1,200 a year: the outboard half of a drone arm's fold. Measure outboard from the split plane.

The outer tube, 30 × 27, starts at 22. The inboard half has a 43 mm face and a fork with a 14.2 gap, 10 deep. A 6 mm pin lies in the split plane, 14.5 off the arm's axis, and turns in two bushes, 8 outside and 6 long. The swing is up to 151°; to make room for it, a ramp as wide as the fork's gap rises inboard from the gap at 29° to the arm's axis, 3.8 from the pin's axis.

A clamping sleeve surrounds the joint. Inside, a 45° cone narrows from 43.4 at 5.3 to 36.2 at 8.9, and pulls inboard. A 36.2 lip runs to 10.5, then a 37.6 bore. Closed, the sleeve ends at 26, and a sprung plunger, 5 × 12, blocks it at 28.2. Open, it slides 47 outboard and must park there on a 33 × 2.5 O-ring.

Leads of 3.5, 3.5 and 2 mm pass through. Lift: 105 N at 600. Outdoors.

The sleeve must pull this half squarely against the other, then slide along it. So it is a turned 6061-T6 body: a 43 mm collar, a 45° cone to match the sleeve, and a 36 mm barrel on which the 36.2 mm lip slides.

The tube is bonded into a 30.2 mm socket, 41 mm deep, with a 3 mm cross pin. The O-ring lies in a groove at 59.5 mm, 33.4 mm across, where it stops the open sleeve's lip and grips its bore. This is the thinnest section: 105 × 540 / 1,210 mm³ = 47 MPa, even if the tube carried nothing.

The lug is milled 14 mm wide, for 0.1 mm each side in the fork, and bored 8 mm for the bushes. Sloping flats beside it clear the fork's cheeks during the swing.

A 5 mm radial hole at 28.2 mm takes the plunger just behind the closed sleeve. The leads pass a 22 × 11 slot, chamfered at the split.

CAD program (CadQuery, mm):

```python
"""Hinge barrel."""

import math
import cadquery as cq

BOND = 0.2  # glue gap on a diameter
OUTER_D = 30
CROSS_PIN_D = 3
NOSE_D = 43
CABLE_SLOT, CABLE_SLOT_Y, CABLE_SLOT_EDGE = (22, 11), -4, 0.6
COLLAR_L, BARREL_D, BARREL_L = 5.5, 36, 63
BARREL_WEB, SOCKET_FLOOR, SOCKET_STEP_D, BARREL_PIN_X = 14.5, 22, 26, 46
PIVOT_Y = 14.5
KNUCKLE_R = 6
LUG_W = 14
RELIEF_ANGLE = 29
RELIEF_GAP = 7.4
BUSH_D = 8
SLEEVE_END = 26
ORING_X = 59.5
ORING_GROOVE_D = 33.4
ORING_GROOVE_W = 3.2
LOCK_HOLE = 5
LOCK_PIN_D = 3.8
LOCK_GAP = 0.3
sin, cos = (lambda a, f=f: f(math.radians(a)) for f in (math.sin, math.cos))


def knuckle(width):
    """The round end of lug or fork, which stands over the split."""
    end = cq.Workplane("XY").center(0, PIVOT_Y).circle(KNUCKLE_R).extrude(width / 2, both=True)
    return end.intersect(cq.Workplane("YZ").circle(NOSE_D / 2).extrude(NOSE_D / 2, both=True))


def cable_slot(length):
    """Its mouth at the split is chamfered, for the leads bend over it."""
    plane = cq.Workplane("YZ").center(CABLE_SLOT_Y, 0)
    over = 2 * CABLE_SLOT_EDGE
    mouth = plane.slot2D(CABLE_SLOT[0] + over, CABLE_SLOT[1] + over).extrude(CABLE_SLOT_EDGE, taper=45)
    return plane.slot2D(*CABLE_SLOT).extrude(length).union(mouth)


def slope(angle, gap):
    """A plane that passes the pivot at a distance, on the side toward the axis."""
    return cq.Plane(
        origin=(gap * sin(angle), PIVOT_Y - gap * cos(angle), 0),
        xDir=(cos(angle), sin(angle), 0),
        normal=(-sin(angle), cos(angle), 0),
    )


RELIEF = slope(RELIEF_ANGLE, RELIEF_GAP)
CONE_END = COLLAR_L + (NOSE_D - BARREL_D) / 2
LOCK_X = SLEEVE_END + LOCK_GAP + LOCK_PIN_D / 2

nose, barrel, socket = NOSE_D / 2, BARREL_D / 2, (OUTER_D + BOND) / 2
groove, near, far = ORING_GROOVE_D / 2, ORING_X - ORING_GROOVE_W / 2, ORING_X + ORING_GROOVE_W / 2

half = (
    cq.Workplane("XZ")
    .polyline([
        (0, 0), (0, nose), (COLLAR_L, nose), (CONE_END, barrel),
        (near, barrel), (near, groove), (far, groove), (far, barrel),
        (BARREL_L - 0.8, barrel), (BARREL_L, barrel - 0.8),
        (BARREL_L, socket + 0.5), (BARREL_L - 0.5, socket), (SOCKET_FLOOR, socket),
        (SOCKET_FLOOR, SOCKET_STEP_D / 2), (BARREL_WEB, SOCKET_STEP_D / 2), (BARREL_WEB, 0),
    ])
    .close()
    .revolve(360, (0, 0, 0), (1, 0, 0))
    .cut(cable_slot(SOCKET_FLOOR))
    .union(knuckle(LUG_W))
)

relief = (
    cq.Workplane(RELIEF)
    .pushPoints([(0, LUG_W / 2 + 15), (0, -LUG_W / 2 - 15)])
    .rect(50, 30)
    .extrude(20)
)
bush_hole = cq.Workplane("XY", origin=(0, PIVOT_Y, -LUG_W / 2)).circle(BUSH_D / 2).extrude(LUG_W)
pin_hole = cq.Workplane("XY", origin=(BARREL_PIN_X, 0, -barrel)).circle(CROSS_PIN_D / 2).extrude(BARREL_D)
lock_hole = cq.Workplane("XY", origin=(LOCK_X, 0, -barrel)).circle(LOCK_HOLE / 2).extrude(barrel)

result = half.cut(relief).cut(bush_hole).cut(pin_hole).cut(lock_hole)
```
